A flat spiral spring in a drum helps to lift the arm of a wearable exoskeleton. This part holds the spring's outer end to a steel bracket. Datum: the shaft's axis on the bracket's outer face.

What it must do:
- Hold the strip, 15.9 mm wide, with its lower edge at height 13.8.
- Carry a 5 mm pin in the strip's eye at (-13.1, 36.0), and another inside the last turn at (-22.5, 21.9), so that the coil stays centred.
- Use the bracket's holes: 5.4 mm under each pin and 4.5 mm midway. The bracket is 2.66 mm thick.
- Clear a bearing seat of 52 mm diameter round the axis, and the drum's wall at 43.5 mm radius.
- Take 6.4 N m from the spring without letting its end turn.
- 150 a year.

A single pin would let the strip's end swivel, and the coil would wander until its turns rubbed. With two pins 17 mm apart, the spring's 6.4 N m becomes a pair of forces, 6400 / 17 = 376 N on each. The block has to keep the pins upright under that.

It is milled from aluminium: a rounded bar 13.8 mm high, so that its top is also the shelf on which the strip's edge rests. Both pin holes are reamed 0.02 mm under size for a press fit over that full height. The pins can run on into the bracket, which stops the block from turning.

The width is squeezed from both sides. At 9.5 mm the block clears the bearing seat by 0.7 mm and the drum's wall by 0.4, and leaves 2.25 mm of metal round each pin. An M4 thread midway takes one screw from behind the bracket.

The model, in FreeCAD:

```python
"""Spring anchor. Holds the spring's end square between two pins, one in its eye and one inside the last turn, so that the coil stays
round the shaft and its turns don't touch. The pins go on into the bracket and keep the anchor from turning.
Drawn from the point midway between the pins, not from the shaft's axis: x toward the eye's pin, z outward from the bracket's outer face."""

import math
import FreeCAD as App
import Part
from FreeCAD import Vector


def sin(degrees):
    return math.sin(math.radians(degrees))


def cos(degrees):
    return math.cos(math.radians(degrees))


def polar(radius, angle):
    return radius * cos(angle), radius * sin(angle)


DOWEL_PRESS = 0.02
STRIP_T = 1.6
SPRING_Z = 13.8
TANG_OUT = 6.5
TANG_R = 3.2
EYE_PLAY = 0.1
HALF_TURNS, COIL_PITCH, COIL_GROWTH, COIL_OUTER = 12, 2.5, 0.38, 35  # the pitch grows with each turn, as the outer turns close the most
ANCHOR_ANGLE = 110
ANCHOR_SPAN = 28
ANCHOR_W = 9.5
ANCHOR_PIN = (5, 35)
COIL_R = math.hypot(TANG_OUT, TANG_R) + TANG_R
COIL_REACH = [*[COIL_R + COIL_PITCH * k / 2 + COIL_GROWTH * k * k / 8 for k in range(HALF_TURNS)], COIL_OUTER]
COIL = [(-180, (a + b) / 2) for a, b in zip(COIL_REACH, COIL_REACH[1:])]
EYE_R = (ANCHOR_PIN[0] + EYE_PLAY + STRIP_T) / 2
EYE_AT = Vector(*polar(COIL_OUTER + EYE_R, ANCHOR_ANGLE), 0)
PROP_AT = Vector(*polar(COIL_OUTER - COIL[-1][1], ANCHOR_ANGLE), 0) + Vector(*polar(COIL[-1][1] - (ANCHOR_PIN[0] + STRIP_T) / 2, ANCHOR_ANGLE + ANCHOR_SPAN), 0)
ANCHOR_PITCH = (EYE_AT - PROP_AT).Length
ANCHOR_PINS = [Vector(side * ANCHOR_PITCH / 2, 0, 0) for side in (-1, 1)]

x, r = ANCHOR_PITCH / 2, ANCHOR_W / 2
slot = Part.Wire([
    Part.LineSegment(Vector(-x, -r, 0), Vector(x, -r, 0)).toShape(),
    Part.Arc(Vector(x, -r, 0), Vector(x + r, 0, 0), Vector(x, r, 0)).toShape(),
    Part.LineSegment(Vector(x, r, 0), Vector(-x, r, 0)).toShape(),
    Part.Arc(Vector(-x, r, 0), Vector(-x - r, 0, 0), Vector(-x, -r, 0)).toShape(),
])
anchor = Part.Face(slot).extrude(Vector(0, 0, SPRING_Z))
for pin in ANCHOR_PINS:
    anchor = anchor.cut(Part.makeCylinder((ANCHOR_PIN[0] - DOWEL_PRESS) / 2, SPRING_Z + 2, pin - Vector(0, 0, 1)))
anchor = anchor.cut(Part.makeCylinder(4 / 2, SPRING_Z + 2, Vector(0, 0, -1)))

result = anchor
Part.show(result)
```
